- Outer wall of the hollow ring that joins an unfuelled satellite to its tilting ground fixture.
- Datum: common axis, with z = 0 on the fixture's face.
- Lower neighbour: aluminium flange, radius 731.8, from z = 0 to 20; it sits inside this wall.
- Upper neighbour: aluminium plate, radius 740, with its underside at z = 125.
- An aluminium strap 30 mm wide goes round the outside from z = 92 to 122, cut to suit.
- Worst load: craft lying down, 3,500 kg with its centre of mass at z = 2,370. An inner wall shares it.
- Indoors, ground use only. Permanent joints all round.
- Quantity: one a year.

Lying down, the craft bends this joint with 3,500 × 9.81 × 2.37 = 81 kN m. A closed cylinder at the largest radius is the stiffest simple way to carry that.

I take 732 mm inside, which slips over the flange with 0.2 mm to spare, and an 8 mm wall, which comes flush with the upper plate at 740. If this wall took everything alone, the stress would be 81 × 10⁶ / (π × 736² × 8) = 6 MPa, so strength does not set the thickness.

The height is 125 mm. The wall runs past the flange to the fixture's face and butts under the upper plate, so one weld is reached from outside and the other from the open end. Square edges, flush with their neighbours, would leave neither weld a groove to fill, and the lower bead would hold the ring off the fixture's face; ground flush, it would hold almost nothing. So a bevel of 5 mm × 45° runs along the inside edge at z = 0 and the outside edge at z = 125. Each groove takes a weld 5 mm deep, which would see 81 × 10⁶ / (π × 732² × 5) = 10 MPa if it took everything alone. Both welds are dressed flush, the upper one before the strap goes on, as the strap covers its lowest 2 mm.

5052 sheet rolls without cracking and loses little strength that matters here when welded. One laser-cut strip, bevelled along its two long edges on opposite faces, then rolled and seam-welded, makes the part.

CAD program (CadQuery, mm):

```python
"""Adapter."""

import cadquery as cq

AFT = 880
TRANSITION = [(450, 0), (578, 0), (578, 110), (751, 563), (810, 563)], 12, 24  # the satellite's lower cone: inside profile (r, z), wall and corner radius
LAUNCH_RING_H = 30
RING_PLATE = 20
RING_DEPTH = 110
ADAPTER_R = 732
ADAPTER_T = 8
WELD_BEVEL = 5  # at 45 degrees: inside at the flange, outside under the upper plate
LAUNCH_Y = AFT - TRANSITION[0][-1][1]
SEPARATION_Y = LAUNCH_Y - TRANSITION[1] - LAUNCH_RING_H
ADAPTER_Y = SEPARATION_Y - RING_PLATE
ADAPTER_L = ADAPTER_Y - RING_DEPTH - RING_PLATE


def outline(profile):
    """Half section (r, z) of a round piece."""
    return cq.Workplane("XZ").polyline(profile).close()


r = ADAPTER_R
t = ADAPTER_T
width = ADAPTER_L
angle = 360
bevel = WELD_BEVEL

result = outline(
    [(r + bevel, 0), (r + t, 0), (r + t, width - bevel), (r + t - bevel, width), (r, width), (r, bevel)]
).revolve(angle, (0, 0, 0), (0, 1, 0))
```
